Each top roller of a track needs a height-adjustable holder, clamped against the inner face of a fixed plate 10 mm thick. Take the roller's axle as datum. The axle has a 15 mm end that passes through the holder and is drawn up by an M10 screw; the roller's middle is 32 mm inboard of the holder's. Two vertical slots in the fixed plate, for M8 clamp screws, lie 28 and 58 mm to one side and 68 below. An M8 jack screw pushes up from straight below the axle, at 85 mm. Travel is 14 down and 35 up. The belt presses down with up to 770 N. Between axle shoulder and plate there are 8 mm. Round the axle the plate is cut away: it ends 13 mm to the slots' side, which clears the M10 screw's 22 mm head over the whole travel. The place is wet and muddy, and 120 are needed a year.

The load should go straight into the jack screw, with the clamps only keeping the holder flat and upright. So the plate's lower edge runs under the axle, 85 mm below it, and reaches 12 mm past its centreline to give the jack screw's tip a full seat.

The thickness is 8 mm, which fills the space behind the fixed plate. The roller hangs 32 mm to one side, so the plate bends: 770 × 32 = 24.6 Nm. Through the 15.6 mm axle hole about 20.8 mm of width is left, which gives at most 24,600 / (20.8 × 8² / 6) = 111 MPa. S355 takes that with room.

From a neck about 36 mm wide the plate spreads into a foot that holds both M8 threads, 30 mm apart, so it cannot swing. The outline and the axle hole are laser-cut and the clamp holes tapped. With threads in the slide itself, the fitter needs to reach only the outside. The shape is flat, so the same piece turned over serves the other roller.

The part in FreeCAD (millimetres):

```python
"""Top slide. Clamped behind the fixed plate; its lower edge stands on the jack screw.

The roller's axle is at x = 158, y = 290, not at the origin; y points up, and z = 0 is the middle of the thickness.
"""

import FreeCAD as App
import Part
from FreeCAD import Vector
from math import sin, tan

ROLLER_SPAN = 158
TOP_ROLLER_Z = 290
TOP_SLIDE_T, TOP_SLIDE_Z, TOP_CLAMPS = 8, 205, [(186, 222), (216, 222)]
AXLE_HOLE = 15.6


def outline(points):
    """A face through corners (x, y, radius)."""
    corners, edges = [], []
    for before, here, after in zip(points[-1:] + points[:-1], points, points[1:] + points[:1]):
        p = Vector(here[0], here[1], 0)
        a = (Vector(before[0], before[1], 0) - p).normalize()
        b = (Vector(after[0], after[1], 0) - p).normalize()
        half = a.getAngle(b) / 2
        middle = (a + b).normalize()
        corners.append([p + a * (here[2] / tan(half)), p + middle * (here[2] / sin(half) - here[2]), p + b * (here[2] / tan(half))])
    for here, after in zip(corners, corners[1:] + corners[:1]):
        edges.append(Part.Arc(*here).toShape())
        edges.append(Part.LineSegment(here[-1], after[0]).toShape())
    return Part.Face(Part.Wire(edges))


def holes(part, points, d):
    """The part with holes through its thickness."""
    for x, y in points:
        part = part.cut(Part.makeCylinder(d / 2, TOP_SLIDE_T + 2, Vector(x, y, -TOP_SLIDE_T / 2 - 1)))
    return part


last, clamp_z = TOP_CLAMPS[-1]
profile = outline([(ROLLER_SPAN - 12, TOP_SLIDE_Z, 3), (last + 13, TOP_SLIDE_Z, 6), (last + 13, clamp_z + 10, 8), (ROLLER_SPAN + 20, clamp_z + 28, 20), (ROLLER_SPAN + 18, TOP_ROLLER_Z + 18, 17),
                   (ROLLER_SPAN - 19, TOP_ROLLER_Z + 18, 17)])
profile.translate(Vector(0, 0, -TOP_SLIDE_T / 2))
slide = profile.extrude(Vector(0, 0, TOP_SLIDE_T))
slide = holes(slide, [(ROLLER_SPAN, TOP_ROLLER_Z)], AXLE_HOLE)
slide = holes(slide, TOP_CLAMPS, 8)

result = slide
Part.show(result)
```
